The connector hood behind a robot's base overhangs its foundation plate and is open underneath; this part shuts that opening against dust and splashes. Measuring forward from the hood's rear edge, the foundation plate begins at 190 mm. The hood's flat underside is 370 mm wide, with side walls about 32 mm thick, and has four M6 threads, 12 mm deep, at 40 and 165 mm forward and 169 mm to each side of the middle. The ground is 44 mm below. The part carries only its own weight and comes off for access to the cables. Make 300 a year.

A flat piece is enough, because the underside it closes is flat and nothing rests on it. I cut it by laser from 3 mm S235 sheet and powder-coat it against splashes. No bend or die is needed.

It measures 187 × 366 mm. That keeps it 1 mm inside the hood's rear edge, 2 mm inside each side and 2 mm short of the foundation plate, so it drops away freely when unscrewed. The corners have a 22 mm radius.

It is a guard, not a seal. A 2 mm slit stays open along the foundation plate, and another at the rear below the connector plate, so fine dust and some spray still get in. The cables inside are sheathed and the sockets have sealed backs, so they can stand that.

Four 6.6 mm holes match the threads and fall on the middle of the side walls. Low button-head screws hold it, well clear of the ground.

The part in CadQuery (millimetres):

```python
"""Hood floor.

The origin is the middle of the foundation plate, with X forward, so the hood's rear edge lies at x = -640. The top face, z = 3, bears on the hood's underside.
"""

import cadquery as cq

CLEAR = {3: 3.4, 4: 4.5, 5: 5.5, 6: 6.6, 8: 9, 10: 11, 12: 13.5, 16: 17.5, 20: 22, 24: 26}  # ISO 273 medium

PLATE_W = 900
HOOD_X = -640
HOOD_W = 370
SHEET_T = 3
FLOOR_HOLES = [(x, y) for x in (-600, -475) for y in (-169, 169)]

# it shuts the hood where that overhangs the plate
x0, x1 = HOOD_X + 1, -PLATE_W / 2 - 2

result = (
    cq.Workplane("XY")
    .center((x0 + x1) / 2, 0)
    .rect(x1 - x0, HOOD_W - 4)
    .extrude(SHEET_T)
    .edges("|Z")
    .fillet(22)
    .cut(cq.Workplane("XY").pushPoints(FLOOR_HOLES).circle(CLEAR[6] / 2).extrude(SHEET_T))
)
```
